This is the right-hand main beam of a small street sweeper's welded frame; 100 are needed a year. Measured from its front end, cross members meet its inner side at 32 and 327 mm, outriggers meet its outer side at 327, 927 and 1262 mm, the rear axle's post stands under it at 1217 mm, and a flat, almost upright tab, 24 mm wide, that carries the tail meets its rear end at 1690 mm on the centreline, turned 39° in plan so that the inner side is the longer, and leaning 1.3° forward at its top. An upright 5 mm plate that carries headlamp and nose is welded across the beam's front end. Half of a 550 kg machine, 2.7 kN, lies spread over the 1070 mm between front wheel and axle, twice that over bumps, in rain and road dirt.

Bumps give 5.4 kN × 1.07 m / 8 = 0.72 kN m. A 60 × 40 × 3 tube standing on edge has a section modulus of about 8.6 cm³, so the stress is 84 MPa, roughly a third of S235's yield.

Closed tube suits this beam because outriggers and brackets hang on one side and twist it. Its flat faces also let cross members and outriggers butt on with a plain square cut. They are as high as the rail, so fillet welds run down their upright sides only; above and below, the weld fills the groove at the rail's rounded corner.

The piece is sawn from stock tube with no holes. The front end is square. The rear end is mitred at 39°, and the cut leans 1.3° as the tab does, which ends the upper wall 1.8 mm ahead of the lower; so the tail's tab lies flat against the cut ends of its upper and lower walls. The rail is coated with the finished frame.

The model, in CadQuery:

```python
"""Rail right. In the result z runs rearward from the middle of the front end, x toward the vehicle's middle, and y down.
The sizes and places above it are in the vehicle's axes: x to the left, y from the nose rearward, z up from the floor."""

import math
import cadquery as cq

WALL = 4
LAMP_Y = 104
BELT_Z, BELT_RISE = 906, 2  # the line of the doors' hinges, at y = 0
TAIL_ANGLE = 22  # where the tail's tip arc meets its corner arc
TAIL_ROWS = ((-900, 1888, 800, 360), (-400, 1904, 750, 325))  # height from the belt, tip, radii of the tip and corner arcs


def sin(degrees):
    return math.sin(math.radians(degrees))


def cos(degrees):
    return math.cos(math.radians(degrees))


def sloped(z, angle):
    """A plane through (0, 0, z) that rises rearward."""
    return cq.Plane((0, 0, z), (1, 0, 0), (0, -sin(angle), cos(angle)))


BELT = sloped(BELT_Z, BELT_RISE)


def corner(row):
    """Centre and radius of the tail's left corner arc in a row."""
    _, tip, tip_r, r = row
    return (tip_r - r) * sin(TAIL_ANGLE), tip - tip_r + (tip_r - r) * cos(TAIL_ANGLE), r


def on_tail(x, z):
    """A point on the tail's skin at its rounded corners, and the way out from there."""
    low, high = TAIL_ROWS
    rise = high[0] - low[0]
    side = math.copysign(1, x)
    point = cq.Vector(x, low[1], z)
    for _ in range(10):  # the rows slope, so the height in them depends on y
        height = BELT.toLocalCoords(cq.Vector(x, point.y, z)).z
        t = (height - low[0]) / rise
        cx, cy, r = corner([a + t * (b - a) for a, b in zip(low, high)])
        across = (abs(x) - cx) / r
        back = math.sqrt(1 - across**2)
        local = cq.Vector(x, cy + r * back, height)
        point = BELT.toWorldCoords(local)
    dx, dy, dr = (b - a for a, b in zip(corner(low), corner(high)))
    out = cq.Vector(side * across, back, -(dx * across + dy * back + dr) / rise)
    return point, (BELT.toWorldCoords(local + out) - point).normalized()


TAB_T = 6
TAB_SPOT = (372, 430)

BEAM = (40, 60, 3)
TUBE_R = 5
RAIL_X, RAIL_Z = 365, 430
RAIL_START = LAMP_Y + WALL + 5

s = -1

rail_place = cq.Plane((s * RAIL_X, RAIL_START, RAIL_Z), (1, 0, 0), (0, 1, 0))

# the back of the tab behind the tail's wall; the wall's curve leaves the tab a little short in the middle
skin, way = on_tail(s * TAB_SPOT[0], TAB_SPOT[1])
back = skin - way * (WALL + 0.4 + TAB_T)
end = rail_place.toLocalCoords(back)
end_way = rail_place.toLocalCoords(back + way) - end

width, height, wall = BEAM
length = end.z + 60

bore = (
    cq.Workplane("XY")
    .rect(width - 2 * wall, height - 2 * wall)
    .extrude(length)
    .edges("|Z")
    .fillet(TUBE_R - wall)
)
beyond = cq.Workplane(cq.Plane(origin=end, normal=end_way)).rect(300, 300).extrude(200)

result = (
    cq.Workplane("XY")
    .rect(width, height)
    .extrude(length)
    .edges("|Z")
    .fillet(TUBE_R)
    .cut(bore)
    .cut(beyond)
)
```
